- Carries the motor's magnetic code ring on the rotor shaft of a small robot joint, at 5,450 rpm.
- It must come off again when the bearing is changed.
- Datum: the rear face of the bearing's inner ring, 11.5 mm across. Distances run rearward.
- Shaft: 10.01 mm, ending at 1.3.
- Code ring: 15.8 mm bore, 20.4 mm outside, 0.9 wide, front face at 1.3.
- A second code ring, 14 mm across, sits on the same axis from 1.7 to 2.2 and turns separately at 54 rpm. It is taken off before this part.
- The bearing's outer ring and the plate round it stand still, level with the datum. The plate's room is 21.6 mm across.
- The sensors read both rings from behind.
- Needed: 1,500 a year.

Any wobble of the ring shows up as an angle error, so bore and ring pilot are turned in one holding. The material is 6061-T6: light, and it doesn't disturb the magnets.

The bore is 10.04 mm, which leaves 0.03 mm for a removable adhesive. A short sleeve, 11.4 mm across and 0.5 mm long, stands on the bearing's inner ring only and keeps the rest 0.5 mm off the still parts. The web behind it is 0.8 mm thick and 19.4 mm across, and backs nearly the whole code ring.

The ring's pilot is 15.76 mm outside and 0.7 mm long, so it ends below the ring's rear face. Its 14.8 mm bore leaves 0.4 mm round the second ring.

Two M1.4 threads through the web, on a 13.1 mm circle, take a puller.

The part in CadQuery (millimetres):

```python
"""Magnet hub."""

import cadquery as cq

BOND = 0.04
SEAM = 0.12  # chamfer on the rear edge of the ring's pilot
EDGE = 0.2
M1_4 = dict(d=1.4, pitch=0.3, drill=1.1, clear=1.6, head=2.6, key=1.3)
REAR_BEARING = dict(bore=10, outer=15, width=4, ball=1.2, balls=15)  # F6700-2RS, clearance C3
MOTOR_RING = dict(bore=15.8, outer=20.4, width=0.9)
RING_SLEEVE_D = 11.4
RING_SLEEVE_L = 0.5
RING_WEB_L = 0.8
RING_PILOT_L = 0.7
RING_PILOT_BORE = 14.8
PULLER_PCD, PULLER_HOLES = 13.1, 2

RING_SEAT = RING_SLEEVE_L + RING_WEB_L
RING_HUB_L = RING_SEAT + RING_PILOT_L

sleeve_r = RING_SLEEVE_D / 2
web_r = (MOTOR_RING["outer"] - 1) / 2
pilot_r = (MOTOR_RING["bore"] - BOND) / 2
bore_r = (REAR_BEARING["bore"] + BOND) / 2
pilot_bore_r = RING_PILOT_BORE / 2

# carries the motor's code ring
hub = (
    cq.Workplane("XZ")
    .polyline([
        (sleeve_r, 0),
        (sleeve_r, RING_SLEEVE_L),
        (web_r, RING_SLEEVE_L),
        (web_r, RING_SEAT),
        (pilot_r, RING_SEAT),
        (pilot_r, RING_HUB_L - SEAM),
        (pilot_r - SEAM, RING_HUB_L),
        (pilot_bore_r, RING_HUB_L),
        (pilot_bore_r, RING_SEAT),
        (bore_r, RING_SEAT),
        (bore_r, EDGE),
        (bore_r + EDGE, 0),
    ])
    .close()
    .revolve(360, (0, 0, 0), (0, 1, 0))
)

# threads for a puller
puller_holes = (
    cq.Workplane("XY")
    .polarArray(PULLER_PCD / 2, 0, 360, PULLER_HOLES)
    .circle(M1_4["d"] / 2)
    .extrude(RING_HUB_L)
)

result = hub.cut(puller_holes)
```
